Design the dirt bin of a robot vacuum cleaner: 0.1 kg of dirt, visible from outside, 50,000 a year.

Millimetres; x back from the machine's centre, y right, z up from the floor. It slides out rearward on a floor at z 14.5, between rails at y −55.6 and 56 that reach z 17, and stops at x 69.9. Dirty air enters through y ±26, z 33 to 46; that gasket's free face is at x 71.5. The fan's gasket, 25 bore, is centred on x 102, z 41.5, with its free face at y 54.5. A filter box, 65.8 × 41.9 × 13 plus 4 of foam, covers that port inside.

The cover sits at z 62, hooks under z 51 at y ±42 front and rear, and lifts straight off. Handle and latch overhang y ±18 behind x 132. The handle's 2.9 screws are at x 149.5, y ±12.5. Its button, at x 150, stops at z 64 on a spring of 5 bore.

Dirt must be seen, so I mould the bin in clear polycarbonate, polished, with 2.8 mm walls. Two slides form the air inlet and the fan's port.

The box is 112 mm wide at the top and about 111 at the foot. That draft lets it leave the mould and clears the rails. Its front and right walls press about 1.3 mm into the two gaskets.

A baffle at y 29, up to z 48, parts a coarse chamber of about 0.2 litre from the filter's side. Air passes over it and heavy dirt stays behind. Ribs at y 37.2 leave about 16 mm for the 17 mm of filter and foam, which seals it.

The rear wall steps in to x 130 over a width of 42 mm, so the cover lifts past handle and latch. A shelf 3 mm thick runs out there to x 157 for the handle's screws. It carries a 4.2 mm peg for the spring and two stops, 2 mm high, for the button. Four outside ledges end at z 51 for the cover's hooks.

CAD program (CadQuery, mm):

```python
"""Bin."""

import cadquery as cq

WALL = 3.0
THIN = 2.0
DRAFT = 0.6
CORNER, THIN_CORNER = WALL / 2, THIN / 2  # radii of inside corners
PLAY = 0.3
LARGE_CLEAR = 3.2
CLEAR_Z = 8  # floor clearance
UNDER_Z = CLEAR_Z + WALL
FLOOR_Z = UNDER_Z + 3.5
BUTTON_X = 150
BUTTON_TRAVEL = 2.4
MOUTH_Y = 26
MOUTH_Z = (33, 46)
BIN_X, BIN_Y, BIN_Z, BIN_WALL = (70, 143), 56, (FLOOR_Z, 62), 2.8
BIN_RECESS = (130, 21)  # in its rear wall: the latch and the handle stand clear of the cover
BAFFLE_Y = 29
FILTER_Y = 37.2
HANDLE_SCREWS, CLIPS_Y = [(149.5, -12.5), (149.5, 12.5)], (-42, 42)
LATCH_Z = 68.7
FAN_X = 102
FAN_Z = 41.5
EYE_R = 11.5

BUTTON_FOOT = LATCH_Z - PLAY - THIN
BIN_FLOOR = BIN_Z[0] + BIN_WALL
CLIP_Z = BIN_Z[1] - 11
SHELF_X = BUTTON_X + 7


def bin_plan(grow):
    (front, rear), (recess_x, recess_y) = BIN_X, BIN_RECESS
    front, rear, side_y = front - grow, rear + grow, BIN_Y + grow
    recess_x, recess_y = recess_x + grow, recess_y - grow
    side = [(front, -side_y), (rear, -side_y), (rear, -recess_y), (recess_x, -recess_y)]
    points = side + [(x, -y) for x, y in side[::-1]]
    return (
        cq.Sketch()
        .polygon(points + points[:1])
        .vertices("not (<X or >X)")
        .fillet(5 - grow)  # the hollow corners of the recess
        .reset()
        .vertices("<X or >X")
        .fillet(5 + grow)
        .reset()
    )


low, high = BIN_Z
middle_x = sum(BIN_X) / 2
top = cq.Workplane("XY", origin=(0, 0, high))
inner_floor = cq.Workplane("XY", origin=(0, 0, low + 1))

tub = top.placeSketch(bin_plan(0)).extrude(low - high, taper=DRAFT)

# shelf for the handle
shelf_x0, shelf_y = BIN_RECESS[0] - 2, BIN_RECESS[1] + 2
shelf = (
    cq.Workplane("XY", origin=((shelf_x0 + SHELF_X) / 2, 0, high - WALL))
    .box(SHELF_X - shelf_x0, 2 * shelf_y, WALL, centered=(True, True, False))
    .edges("|Z")
    .fillet(3)
)
tub = (
    tub.union(shelf)
    .edges(
        cq.selectors.BoxSelector(
            (shelf_x0, -shelf_y - 1, high - WALL - 0.1),
            (BIN_X[1], shelf_y + 1, high - WALL + 0.1),
        )
    )
    .fillet(CORNER)
)

cavity = (
    top.placeSketch(bin_plan(-BIN_WALL))
    .extrude(BIN_FLOOR - high, taper=DRAFT)
    .faces("<Z")
    .edges()
    .fillet(BIN_WALL / 2)
)
tub = tub.cut(cavity)

# parts the coarse chamber from the fine one
baffle = (
    inner_floor.center(middle_x, BAFFLE_Y)
    .rect(BIN_X[1] - BIN_X[0] - 2, 2)
    .extrude(high - 14 - (low + 1), taper=DRAFT)
)
tub = (
    tub.union(baffle)
    .edges(
        cq.selectors.BoxSelector(
            (BIN_X[0], BAFFLE_Y - 1.1, low + 1),
            (BIN_X[1], BAFFLE_Y + 1.1, high - 15),
        )
    )
    .fillet(THIN_CORNER)
)

# press the filter on its gasket
filter_ribs = (
    inner_floor.pushPoints([(BIN_X[0] + 4.25, FILTER_Y - 1.2), (BIN_X[1] - 4.25, FILTER_Y - 1.2)])
    .rect(6.5, 2.4)
    .extrude(high - 7 - (low + 1), taper=DRAFT)
)

# guides the button's spring
spring_guide = top.center(BUTTON_X, 0).circle(4.2 / 2).extrude(6, taper=DRAFT)

# stop the button
button_stops = (
    top.pushPoints([(BUTTON_X, -6.1), (BUTTON_X, 6.1)])
    .rect(2, 3)
    .extrude(BUTTON_FOOT - BUTTON_TRAVEL - high)
)

# ledges for the cover's clips
clip_ledges = (
    top.pushPoints([(x, y) for x in BIN_X for y in CLIPS_Y])
    .rect(3, 8)
    .extrude(CLIP_Z - high, taper=DRAFT)
)

tub = tub.union(filter_ribs).union(spring_guide).union(button_stops).union(clip_ledges)

screw_holes = top.pushPoints(HANDLE_SCREWS).circle(LARGE_CLEAR / 2).extrude(-WALL)

mouth = (
    cq.Workplane("YZ", origin=(BIN_X[0] - 0.5, 0, sum(MOUTH_Z) / 2))
    .placeSketch(cq.Sketch().rect(2 * MOUTH_Y, MOUTH_Z[1] - MOUTH_Z[0]).vertices().fillet(2).reset())
    .extrude(BIN_WALL + 1.1, taper=2)
)

fan_eye = (
    cq.Workplane("XZ", origin=(FAN_X, BIN_Y + 0.5, FAN_Z))
    .circle(EYE_R)
    .extrude(BIN_WALL + 1.1, taper=2)
)

result = tub.cut(screw_holes).cut(mouth).cut(fan_eye)
```
